Design the rail that closes each flank of the frame, left and right, 1200 a year. x runs forward from the rotor centre, y outward, z from mid-height.

- Plates above and below, 50 mm apart, take M3 screws at x -130, -72 and -14, y 122.5.
- The tank's liner reaches out to y 116.8.
- The rear arm's socket has a flat with two M4 threads at (93.4, 71.9) and (83.4, 78.5), z 0. The flat runs inward and forward at 33.5 degrees to x.
- On the outer face, y 133, sits the arm stay's fitting: M4 at x -29, z ±8.5, and x -12.2, z 0.
- The tail cover takes M3 at x -70, z ±15.

A tank pad, 16 mm wide, presses on the deck at x -56, y 124 with 88 N at full thrust. Power leads run along the inside. Spray mist gets everywhere.

A channel does it all from one sheet: the web is the flank, and the flanges carry the plates. I use 2 mm 5052, which bends to an inside radius of 2 mm, laser cut and anodised.

The flanges are 16 mm wide and end at y 117, just clear of the liner. If one took the pad's load alone over the pad's 16 mm width, 88 N at 8 mm from the web would bend it to 88 x 8 / 10.7 = 66 MPa, which this sheet bears.

Ahead of the channel the web goes on as a 42 mm high tongue. It bends inward by 33.5 degrees and lies flat on the arm socket, so rail and socket join without a bracket. M3 clinch nuts give threads where a spanner can't reach. Six ovals lighten the web. Everything is symmetrical about mid-height, so the same rail turned over serves the other flank.

The part in build123d (millimetres):

```python
"""Side rail. A channel, drawn as the left one about z = 0; its web bends in behind the rear arm and is screwed to that arm's jaw."""

import math
from build123d import *

UP = (0, 0, 1)
FORE = (1, 0, 0)
LEFT = (0, 1, 0)
STANDING = (Align.CENTER, Align.CENTER, Align.MIN)
CLEAR = {3: 3.4, 4: 4.5, 5: 5.5, 6: 6.6}
CLINCH_HOLE = 4.2
ROTOR_X, ROTOR_Y, ARM_Z = 516, 510, 295
FRONT_HEADING, REAR_HEADING = 56.5, 146.5
FRONT_REACH, REAR_REACH = 441, 708  # along the arm, from its hinge pin to the motor's axis
FRAME_H = 50
FRAME_Y = 133
TAIL_SCREWS = [(-70, ARM_Z + 15), (-70, ARM_Z - 15)]  # x, z
JAW_BACK = -48
JAW_FLANK = 29
TONGUE_SCREW_X = (-42, -30)
RAIL_T, RAIL_FLANGE, RAIL_BACK, RAIL_FLANGE_END, RAIL_TONGUE_H = 2, 16, -140, -4, 42
RAIL_SCREWS, RAIL_SCREW_Y = (-130, -72, -14), FRAME_Y - 10.5
RAIL_OVALS, RAIL_OVAL = [(-52, 8), (-52, -8), (-92, 8), (-92, -8), (-116, 8), (-116, -8)], (16, 10)
COLLAR_X = 98
LINK_KNEE = 25
LINK_T = 8
LINK_PLAY = 0.2
FITTING_SIZE = (25, 25, 16)
FITTING_SCREW_Z = 8.5
FITTING_CHEEK = 7.4


def both_sides(half):
    """A closed outline from its left half."""
    return [*half, *((x, -y) for x, y in reversed(half) if y)]


def facing(at, way):
    """A place whose z points that way."""
    return Plane(origin=at, z_dir=way, x_dir=LEFT if abs(way[0]) == 1 else FORE if way[0] == 0 else None).location


def rod(at, way, d, length, mode=Mode.ADD):
    with Locations(facing(at, way)):
        Cylinder(d / 2, length, align=STANDING, mode=mode)


def bore(at, way, d, length):
    rod(at, way, d, length, Mode.SUBTRACT)


def spot(place, x=0, y=0, z=0):
    """Where a point of a placed piece lies."""
    return tuple((place * Pos(x, y, z)).position)


def heading(place, way):
    """Where a direction of a placed piece points."""
    return tuple(Vector(spot(place, *way)) - place.position)


ARMS = [(1, 1), (1, -1), (-1, 1), (-1, -1)]  # front left, front right, rear left, rear right
PODS = [Pos(end * ROTOR_X, side * ROTOR_Y, ARM_Z) * Rot(0, 0, side * (FRONT_HEADING if end > 0 else REAR_HEADING)) for end, side in ARMS]
ROOTS = [pod * Pos(-(FRONT_REACH if end > 0 else REAR_REACH), 0, 0) for pod, (end, side) in zip(PODS, ARMS)]
LINK_X = spot(ROOTS[2], COLLAR_X, LINK_KNEE)[0]


def folded(centre_line, thickness, plane=Plane.XY):
    """The section of a bent sheet; its inside radius is one thickness."""
    with BuildSketch(plane) as section:
        with BuildLine() as path:
            FilletPolyline(centre_line, radius=1.5 * thickness)
        trace(path.line, thickness)
    return section.sketch


def stay_fitting_back():
    return -LINK_T / 2 - LINK_PLAY - FITTING_CHEEK


def stay_fitting_screws():
    return [*both_sides([(stay_fitting_back() + FITTING_CHEEK / 2, FITTING_SCREW_Z)]), (stay_fitting_back() + FITTING_SIZE[0] - 4.5, 0)]


root, web, flange = Pos(0, 0, -ARM_Z) * ROOTS[2], FRAME_Y - RAIL_T / 2, (FRAME_H - RAIL_T) / 2
tip = spot(root, JAW_BACK, JAW_FLANK + RAIL_T / 2)[:2]
knee = (tip[0] + (web - tip[1]) / math.tan(math.radians(REAR_HEADING)), web)
with BuildPart() as rail:
    lip = FRAME_Y - RAIL_FLANGE
    extrude(folded([(lip, flange), (web, flange), (web, -flange), (lip, -flange)], RAIL_T, Plane.YZ.offset(RAIL_BACK)), RAIL_FLANGE_END - RAIL_BACK, dir=FORE)
    extrude(folded([(RAIL_FLANGE_END, web), knee, tip], RAIL_T), RAIL_TONGUE_H / 2, both=True)
    with BuildSketch(Plane.XZ.offset(-FRAME_Y)):
        with Locations(RAIL_OVALS):
            SlotOverall(*RAIL_OVAL)
        with Locations([(x, z - ARM_Z) for x, z in TAIL_SCREWS]):
            Circle(CLINCH_HOLE / 2)
        with Locations([(LINK_X + x, z) for x, z in stay_fitting_screws()]):
            Circle(CLEAR[4] / 2)
    extrude(amount=RAIL_T, mode=Mode.SUBTRACT)
    for x in RAIL_SCREWS:
        bore((x, RAIL_SCREW_Y, -FRAME_H / 2), UP, CLINCH_HOLE, FRAME_H)
    for x in TONGUE_SCREW_X:
        bore(spot(root, x, JAW_FLANK - 1), heading(root, LEFT), CLEAR[4] + 0.3, RAIL_T + 2)

result = rail.part
```
